This part closes the top of a small cold plate and carries its two hose fittings. Take the base's top face as z = 0, its centre as origin, x lengthwise.

The base is copper. A groove in it, 0.5 mm deep, takes your rim: 45.1 x 38.1 mm outside (corners R2.05), 38.9 x 31.7 mm inside (R3.45). Within it stands a field of fins, 24 mm long in x, 31.4 mm wide and 2.5 mm high, with 0.2 mm gaps that must stay clean and carry nearly all the flow. The fittings are copper too, at x = ±13.5, each with a spigot 11.9 mm across, 2.5 mm long, bored 7.5 mm, and a shoulder that rests on your top face.

The joints must stay tight for seven years. Proof pressure is 10.5 bar, and one fitting takes 150 N any way, 26 mm up and 28 mm out. Keep your top face below z = 8. Quantity: 1,500 a year, no dies.

Seven years of tightness on copper neighbours points to a copper cover, brazed to all three. It is milled from plate in two set-ups and tumbled.

The outline is 45 x 38 mm, which leaves 0.05 mm a side in the groove for filler. The room inside is 39 x 31.8 mm, one fin gap wider than the fins on each side, with R3.5 corners that an end mill can leave. Its ceiling is at 2.65 mm. The 0.15 mm over the fin tips is wider than a good brazing gap, so it doesn't invite filler, and narrower than a channel, so little coolant slips past.

The spigots stand in 12 mm sockets, 2.5 mm deep. Their flat floors hold the filler and keep it off the fins. With 0.85 mm under the sockets the roof is 3.35 mm thick, and the top face lies at 6 mm. At proof pressure the roof sees 0.39 × 1.05 × 31.8² / 3.35² = 37 MPa, against 60 MPa for soft copper. The pull on the fitting is still to be tested.

The part in CadQuery (millimetres):

```python
"""Cover. z = 0 is the top of the base; the room beyond each end of the fins is a header."""

import cadquery as cq

EDGE, FINE_EDGE = 0.3, 0.2  # broken edges
BORE = 7.5  # coolant passage
PORT_X = 13.5
PORTS = [(-PORT_X, 0), (PORT_X, 0)]
SOCKET_D = 12  # each spigot stands on the flat floor of its socket, which holds the filler
PORT_DEPTH = 2.5
FIN_T = 0.2
FIN_PITCH = 0.4
FIN_H = 2.5
FIN_COUNT = 79
GROOVE_DEPTH = 0.5  # locates the cover's rim and holds the filler
COVER_L, COVER_W, COVER_H, COVER_R = 45, 38, 6, 2
WALL, ROOM_R = 3, 3.5
TIP_GAP = 0.15  # over the fins: too wide to draw filler, narrower than a channel
ROOM_L, ROOM_W, ROOM_H = COVER_L - 2 * WALL, (FIN_COUNT + 1) * FIN_PITCH - FIN_T, FIN_H + TIP_GAP

room = (
    cq.Workplane("XY", origin=(0, 0, -GROOVE_DEPTH))
    .rect(ROOM_L, ROOM_W)
    .extrude(GROOVE_DEPTH + ROOM_H)
    .edges("|Z")
    .fillet(ROOM_R)
)

cover = (
    cq.Workplane("XY", origin=(0, 0, -GROOVE_DEPTH))
    .rect(COVER_L, COVER_W)
    .extrude(GROOVE_DEPTH + COVER_H)
    .edges("|Z")
    .fillet(COVER_R)
    .faces(">Z")
    .edges()
    .chamfer(EDGE)
    .cut(room)
    .faces(">Z")
    .workplane(origin=(0, 0, COVER_H))
    .pushPoints(PORTS)
    .cboreHole(BORE, SOCKET_D, PORT_DEPTH)
    .faces(">Z")
    .edges("%CIRCLE")
    .edges(cq.selectors.RadiusNthSelector(-1))  # mouths of the sockets
    .chamfer(FINE_EDGE)
)

result = cover
```
